Between a robot's shoulder and elbow runs this link, 210 mm from axis to axis. The datum is the middle of the shoulder axis, z toward the elbow, x forward. Both neighbouring links are 79 mm wide and turn between its sides. The lower one has a head of 54 mm radius about the shoulder axis and widens to 170 mm from 75 mm below that axis; the upper one widens to 94 mm from 45 mm above the elbow axis. On the right, at each axis, a gear cartridge with a 65 mm body and a 77 mm flange seats at y -47 on eight M3 screws. On the left, a hollow pivot with a 44 mm journal and a 62 mm flange seats at y 47 on six M3. Toward the stop pin its flange has a notch of 10 mm radius, centred 32.5 mm from the axis. Two motors of 38 mm diameter, 92 and 82 mm long, lie across the arm at x -11, z 82 and x 22, z 106. Their faces are at y -47, and each moves 1.5 mm either way to tighten its belt. Each hangs on a plate with two M4 screws, and the belts run at y -59 to -65. A cover closes each side on four M4 screws. The left side also carries two cable clips and an earth tag, on one M4 each, and a 4 mm zeroing pin passes through it opposite each stop pin, 42 mm from the shoulder axis and 35 mm from the elbow axis. An 8 mm stop pin on the left loads the link with 1.7 kN, 42 mm above the shoulder axis; another, with 1.2 kN, sits 32.5 mm from the elbow axis, 20° forward of z. A crash can twist the link with 160 N m. 1,000 a year, used indoors.

Two cheeks joined by a barrel suit these neighbours: each joint is held on both sides, and the barrel that ties the cheeks also houses the motors. Sand casting in A356 gives this in one piece, with a slab core between the cheeks and another through the barrel.

The cheeks' inner faces are 83 mm apart, 2 mm clear of the links on each side. Their outline has a radius of 55 mm at the shoulder and 43 mm at the elbow, where it just holds the 77 mm flange inside a 3.5 mm rim. The rim stands out to 59.5 mm and makes a pocket for the gear flanges and motor plates on the right and the cables on the left. The belts run just beyond its edge, under the cover.

The barrel is an oval tube with a wall of 3.5 mm on average, 3.7 mm in the middle and 3.1 mm at the cheeks. Its room is rounded to a radius of 21.5 mm about each motor, which leaves the 38 mm motors their travel. Each stop pin is pressed 18 mm deep into a boss on the left cheek.

The part in CadQuery (millimetres):

```python
"""Upper arm."""

import math
import cadquery as cq

UPPER_ARM = 210
LEFT, RIGHT = 1, -1
DRAFT = 1.5
STOCK = 1.5
RIM_WALL = 3.5
CAST_FILLET = 2.5
LEAD_IN = 0.5
PITCH = {3: 0.5, 4: 0.7}
POINT, RUN_OUT = 140, 2  # drill point; pitches drilled beyond a blind thread
GAUGE_PIN = 4  # the shoulder, J2, and the elbow, J3, are each zeroed with a pin through this link and its neighbour


def top(z, x=0, y=0):
    return cq.Location((x, y, z))


def turned(angle):
    return cq.Location((0, 0, 0), (0, 0, 1), angle)


def side(hand, y, x=0, z=0):
    return cq.Location(cq.Plane((x, hand * y, z), (1, 0, 0), (0, hand, 0)))


def ring(at, pcd, count, start=0):
    return [at * turned(start + 360 * k / count) * top(0, pcd / 2) for k in range(count)]


def spun(points):
    return cq.Workplane("XZ").polyline(points).close().revolve(360, (0, 0, 0), (0, 1, 0))


def placed(cutter, at):
    return [cutter.val().moved(place) for place in at]


def holes(at, d, depth):
    """Holes from their mouths down."""
    return placed(spun([(0, 0), (d / 2, 0), (d / 2, -depth), (0, -depth)]), at)


def blind_taps(at, d, depth):
    """Blind threads from their mouths down, with the drilled core below."""
    r, core = d / 2, (d - PITCH[d]) / 2
    drilled = depth + RUN_OUT * PITCH[d]
    tip = drilled + core / math.tan(math.radians(POINT / 2))
    return placed(spun([(0, 0), (r, 0), (r, -depth), (core, -depth), (core, -drilled), (0, -tip)]), at)


def seat(at, d, height, fit=False):
    """A round recess from its floor up; a fit is bored to H7 and has a lead-in."""
    r, h = d / 2, height
    mouth = [(r, h - LEAD_IN), (r + LEAD_IN, h)] if fit else [(r, h)]
    return placed(spun([(0, 0), (r, 0), *mouth, (0, h)]), at)


def pocket(at, length, width, height, radius=0):
    """A rectangular cut from its floor up; without a corner radius it faces all that lies in it."""
    cut = cq.Workplane("XY").box(length, width, height, centered=(True, True, False))
    if radius:
        cut = cut.edges("|Z").fillet(radius)
    return placed(cut, at)


def groove(at, radius, width, height, sweep):
    """An arc with round ends that lies evenly about x, from its floor up."""
    a = math.radians(sweep / 2)
    c, s = math.cos(a), math.sin(a)
    inner, outer = radius - width / 2, radius + width / 2
    end_x, end_y = radius * c - width / 2 * s, radius * s + width / 2 * c
    cut = (
        cq.Workplane("XY")
        .moveTo(outer * c, -outer * s)
        .threePointArc((outer, 0), (outer * c, outer * s))
        .threePointArc((end_x, end_y), (inner * c, inner * s))
        .threePointArc((inner, 0), (inner * c, -inner * s))
        .threePointArc((end_x, -end_y), (outer * c, -outer * s))
        .close()
        .extrude(height)
    )
    return placed(cut, at)


def slope(length):
    return length * math.tan(math.radians(DRAFT))


def outline(chain, inset=0.0, y=0.0):
    """Tangent arcs, anticlockwise in x and z: circles (x, z, radius) in turn with the radii that blend them; hollow ones are negative."""
    circles = []
    for k, item in enumerate(chain):
        if isinstance(item, tuple):
            circles.append((cq.Vector(item[0], item[1], 0), item[2]))
            continue
        (xa, za, ra), (xb, zb, rb) = chain[k - 1], chain[(k + 1) % len(chain)]
        span, a, b = cq.Vector(xb - xa, zb - za, 0), item - ra, item - rb
        way, along = span.normalized(), (a * a - b * b + span.Length ** 2) / (2 * span.Length)
        aside = math.copysign(math.sqrt(a * a - along * along), a * b * item)
        circles.append((cq.Vector(xa, za, 0) + way * along + cq.Vector(-way.y, way.x, 0) * aside, item))
    touch = [c + (d - c) * (r / (r - s)) for (c, r), (d, s) in zip(circles, circles[1:] + circles[:1])]
    arcs = []
    for k, (c, r) in enumerate(circles):
        a, b = (math.atan2((p - c).y, (p - c).x) for p in (touch[k - 1], touch[k]))
        turn = (b - a) % math.tau if r > 0 else -((a - b) % math.tau)
        arcs.append(cq.Edge.makeThreePointArc(*[
            cq.Vector(c.x + abs(r - inset) * math.cos(t), y, c.y + abs(r - inset) * math.sin(t))
            for t in (a, a + turn / 2, a + turn)
        ]))
    return cq.Wire.assembleEdges(arcs)


def lofted(chain, *rows):
    """A smooth body across y through rows (y, inset) of one outline."""
    return cq.Workplane(obj=cq.Solid.makeLoft([outline(chain, inset, y) for y, inset in rows]))


def crowned(chain, half, crown, reach, inset=0):
    """An outline that falls by crown at half to each side, carried on to reach."""
    fall = inset + crown * (reach / half) ** 2
    return lofted(chain, (-reach, fall), (0, inset), (reach, fall))


def prism(chain, inset, y0, y1):
    return cq.Solid.extrudeLinear(outline(chain, inset, y0), [], cq.Vector(0, y1 - y0, 0))


def belt_centres(driven, driver, teeth):
    """Centre distance of an HTD 3M belt's pulleys."""
    r1, r2 = driven * BELT_PITCH / math.tau, driver * BELT_PITCH / math.tau
    free = teeth * BELT_PITCH - math.pi * (r1 + r2)
    return (free + math.sqrt(free ** 2 - 8 * (r1 - r2) ** 2)) / 4


SERVO_D = 38
BELT_PITCH = 3
BELT_2 = (32, 20, 81)
BELT_3 = (32, 30, 102)
CHEEK_IN = 41.5
CHEEK_PAD = 47
CHEEK_RIM = 59.5
GEAR_D = 65
GEAR_FLANGE = 77
GEAR_PCD = 71
PIVOT_D = 44
PIVOT_FLANGE = 62
PIVOT_PCD = 54
PIN_R, PIN_WAY, GAUGE_R = {"J2": 42, "J3": 32.5}, {"J2": -90, "J3": -70}, {"J2": 42, "J3": 35}  # the zeroing pin lies opposite the stop pin
PIN_D = 8
PIN_BOSS = 15
PIN_FIT = 0.02


def gauge_place(y, z, joint):
    return side(LEFT, y, 0, z) * turned(PIN_WAY[joint]) * top(0, -GAUGE_R[joint])


ARM = [(0, 0, 55), 1900, (0, UPPER_ARM, 43), -30, (-1536, 160, -1500), -30]
ARM_SCREWS = [(43, 42), (-30, 42), (35, 176), (-26, 176)]  # x, z
J2_MOTOR_WAY, J3_MOTOR_WAY = 98, -78  # from each axis to its motor: the motors slide past each other as the belts are tightened
J2_BELT_AT = side(RIGHT, CHEEK_PAD) * turned(J2_MOTOR_WAY)
J3_BELT_AT = side(RIGHT, CHEEK_PAD, 0, UPPER_ARM) * turned(J3_MOTOR_WAY)
J2_MOTOR = J2_BELT_AT * top(0, belt_centres(*BELT_2))
J3_MOTOR = J3_BELT_AT * top(0, belt_centres(*BELT_3))
BARREL_R, BARREL_WALL = 25, 3.5
(J2_X, _, J2_Z), (J3_X, _, J3_Z) = J2_MOTOR.toTuple()[0], J3_MOTOR.toTuple()[0]
BARREL = [(J2_X, J2_Z, BARREL_R), 90, (J3_X, J3_Z, BARREL_R), 90]
ARM_PLATE_SLOTS = [top(0, -25, -12), top(0, -25, 12)]
ARM_BOSS_Y = 53
ARM_CLIPS, ARM_EARTH = [side(LEFT, CHEEK_RIM, 12, 56), side(LEFT, ARM_BOSS_Y, 22, 138)], side(LEFT, ARM_BOSS_Y, -18, 150)
ARM_AXES = (0, UPPER_ARM)
ARM_PIVOT_AT = {joint: side(LEFT, CHEEK_PAD, 0, z) * turned(PIN_WAY[joint]) for joint, z in zip(PIN_R, ARM_AXES)}  # x points to the stop pin
ARM_PINS = [at * top(CHEEK_RIM - CHEEK_PAD, PIN_R[joint]) for joint, at in ARM_PIVOT_AT.items()]
ARM_CUTS = [
    # rim
    pocket([side(hand, CHEEK_RIM, 0, 99) for hand in (LEFT, RIGHT)], 116, 314, STOCK),
    # cartridge pads
    seat([side(RIGHT, CHEEK_PAD, 0, z) for z in ARM_AXES], GEAR_FLANGE + 0.6, CHEEK_RIM - CHEEK_PAD),
    # J2 pivot pad
    seat([ARM_PIVOT_AT["J2"]], PIVOT_FLANGE + 2, CHEEK_RIM - CHEEK_PAD),
    # J3 pivot pad
    seat([ARM_PIVOT_AT["J3"]], 2 * PIN_R["J3"] - PIN_BOSS - 0.6, STOCK),
    # J3 pivot pad, round the pin's boss
    groove([ARM_PIVOT_AT["J3"] * turned(180)], PIVOT_FLANGE / 2 - 5, 12, STOCK, 312.6),
    # motor pads
    pocket([motor * top(0, -8) for motor in (J2_MOTOR, J3_MOTOR)], 56, SERVO_D - 1, 3, 6),
    # cartridge bores
    seat([side(RIGHT, CHEEK_IN, 0, z) for z in ARM_AXES], GEAR_D, CHEEK_PAD - CHEEK_IN, True),
    # pivot bores
    seat([side(LEFT, CHEEK_IN, 0, z) for z in ARM_AXES], PIVOT_D, CHEEK_PAD - CHEEK_IN, True),
    # cartridge threads
    holes([at for z in ARM_AXES for at in ring(side(RIGHT, CHEEK_PAD, 0, z), GEAR_PCD, 8, 22.5)], 3, CHEEK_PAD - CHEEK_IN),
    # pivot threads
    holes([at for axis in ARM_PIVOT_AT.values() for at in ring(axis, PIVOT_PCD, 6, 30)], 3, CHEEK_PAD - CHEEK_IN),
    # cover threads
    blind_taps([side(hand, CHEEK_RIM, x, z) for hand in (LEFT, RIGHT) for x, z in ARM_SCREWS], 4, 8),
    # boss faces
    seat([ARM_CLIPS[1], ARM_EARTH], 16, STOCK),
    # clip and earth threads
    blind_taps([*ARM_CLIPS, ARM_EARTH], 4, 8),
    # zeroing holes
    holes([gauge_place(CHEEK_PAD + STOCK, z, joint) for joint, z in zip(PIN_R, ARM_AXES)], GAUGE_PIN, CHEEK_PAD + STOCK - CHEEK_IN),
    # motor plate threads
    holes([motor * at for motor in (J2_MOTOR, J3_MOTOR) for at in ARM_PLATE_SLOTS], 4, CHEEK_PAD - CHEEK_IN),
    # stop pin holes
    holes(ARM_PINS, PIN_D - PIN_FIT, CHEEK_RIM - CHEEK_IN),
]


def arm_cheek(hand):
    high, floor = CHEEK_RIM + STOCK, CHEEK_PAD + STOCK
    cheek = lofted(ARM, (hand * CHEEK_IN, -slope(CHEEK_RIM - CHEEK_IN)), (hand * high, slope(STOCK)))

    # belt or cable pocket, less the bosses
    room = (
        lofted(ARM, (hand * floor, RIM_WALL + slope(high - floor)), (hand * (high + 1), RIM_WALL))
        .faces("<Y" if hand == LEFT else ">Y")
        .edges()
        .fillet(CAST_FILLET)
    )
    boss = cq.Workplane("XY").slot2D(22, 10).extrude(15, taper=DRAFT)
    bosses = placed(boss, [side(hand, floor, x + math.copysign(6, x), z) for x, z in ARM_SCREWS])
    if hand == LEFT:
        for d, places in ((12, [*ARM_CLIPS, ARM_EARTH]), (PIN_BOSS, ARM_PINS)):
            for at in places:
                z0 = floor - at.toTuple()[0][1]
                bosses.append(cq.Solid.makeCone(d / 2, (d - 0.8) / 2, STOCK - z0, cq.Vector(0, 0, z0)).moved(at))
        # ties the J3 pin's boss to the rim
        tie = cq.Workplane("XY").rect(10, 10).extrude(11.5, taper=DRAFT)
        bosses += placed(tie, [ARM_PIVOT_AT["J3"] * top(STOCK, PIN_R["J3"] + 7)])
    for solid in bosses:
        room = room.cut(solid)
    return cheek.cut(room)


def barrel_room(reach=CHEEK_RIM):
    return prism(BARREL, BARREL_WALL, -reach, reach)


def upper_arm_skin():
    skin = (
        crowned(BARREL, CHEEK_IN, 0.6, CHEEK_IN + 1, -0.2)
        .union(arm_cheek(LEFT))
        .union(arm_cheek(RIGHT))
    )
    inner_faces = skin.faces("|Y").filter(lambda f: abs(f.Center().y) < CHEEK_PAD).vals()
    roots = [e for face in inner_faces for root in face.innerWires() for e in root.Edges()]
    return skin.newObject(roots).fillet(CAST_FILLET)


arm = upper_arm_skin().cut(barrel_room()).val()
for cutters in ARM_CUTS:
    arm = arm.cut(*cutters).clean()

result = cq.Workplane(obj=arm)
```
